Six electric leads run through the hollow arm of a drone: four power leads of 6.5 mm and two signal leads of 3.5 mm, half of them for each of two controllers. At each end of the arm something must hold them still against vibration and keep damp air from passing. Both ends offer a plain round bore of 36 mm, and the shorter one is 6.5 mm long. The leads are pulled through by hand before they get their plugs. Eight go into each drone, 800 a year.

A disc cut by laser from 4 mm EPDM sheet does both jobs and needs no mould. EPDM stands weather and stays soft in the cold.

The disc is 37 mm across, 1 mm over the bore, so it holds by its own squeeze. The holes are cut to the size of the leads, and pressing the disc in closes them on the insulation. At 4 mm it fits the shorter bore with 2.5 mm to spare.

The power leads stand in one row through the centre, 4.25 and 12.5 mm out on each side, which leaves at least 1.75 mm of rubber between them. The signal leads go beside the row, one on each side, with at least 2.5 mm round them. The pattern repeats after half a turn, so each controller's three leads have the same layout.

CAD program (CadQuery, mm):

```python
"""Arm grommet."""

import cadquery as cq

FERRULE_BORE = 36
GROMMET_T, GROMMET_GRIP = 4, 1  # one at each end of the arm grips the leads
POWER_D = 6.5
SIGNAL_D = 3.5
POWER_WAYS, SIGNAL_WAY = (12.5, 4.25), (6.3, 8.4)  # the upper controller's leads in the arm: heights of plus and minus; side and height of its signal lead


def both(points):
    """The points, and the same after half a turn."""
    return [*points, *((-x, -y) for x, y in points)]


grommet = (
    cq.Workplane("XY")
    .circle((FERRULE_BORE + GROMMET_GRIP) / 2)
    .pushPoints(both([(0, z) for z in POWER_WAYS]))
    .circle(POWER_D / 2)
    .pushPoints(both([SIGNAL_WAY]))
    .circle(SIGNAL_D / 2)
    .extrude(GROMMET_T)
)

result = grommet
```
